- Job: tie two neighbouring posts of a robot's square floor stand together, so that the stand doesn't rack or twist.
- Posts: upright steel tubes, 130 mm square with 12 mm outer corners, 640 mm between centres. The piece joins their facing sides permanently.
- Height, from the floor: its centreline is at 278 mm. Foot plates end at 25 mm, and another crosspiece begins at 441 mm.
- Load: when its brake grips, the robot's turning drive twists the stand with up to 18 kN m. That pushes each side of the stand sideways with 14 kN and bends each end of this piece with about 1.7 kN m in the upright plane.
- Surroundings: a dry hall with carton dust; the stand is painted as a whole.
- Needed: 2,000 a year.

The piece has to be stiff in the upright plane and easy to weld between two flat post sides. Rectangular tube in S235 does both, and needs only two square saw cuts.

The length is the clear distance between the posts: 640 − 130 = 510 mm.

The section is 120 mm wide and 180 mm high, with a 5 mm wall. The tall side stands upright because that is where the bending acts. The width ends 5 mm inside the post on each side. Its outer edges lie over the posts' rounded corners, so the weld there bridges a gap of up to 2.3 mm.

With a section modulus of about 144 cm³, 1.7 kN m gives 12 MPa. Strength is no issue, so the height is there for stiffness. Centred at 278 mm, the tube spans 188 to 368 mm above the floor and leaves 73 mm under the upper crosspiece for a welding torch.

There are no holes or end preparations.

CAD program (build123d, mm):

```python
"""Middle rail. Its length runs along z, from one post's side at z = 0; x is its width and y its upright height. The z axis is its centreline, 278 above the floor."""

from functools import cache
from build123d import *

LEG, LEG_AT, TUBE_WALL, TUBE_CORNER = 130, 320, 5, 8
RAIL_LENGTH = 2 * LEG_AT - LEG
MID_RAIL = (120, 180)


@cache
def make_box_tube(width, height, length, wall=TUBE_WALL, corner=TUBE_CORNER):
    with BuildPart() as part:
        with BuildSketch():
            RectangleRounded(width, height, corner)
            RectangleRounded(width - 2 * wall, height - 2 * wall, corner - wall, mode=Mode.SUBTRACT)
        extrude(amount=length)
    return part.part


result = make_box_tube(*MID_RAIL, RAIL_LENGTH)
```
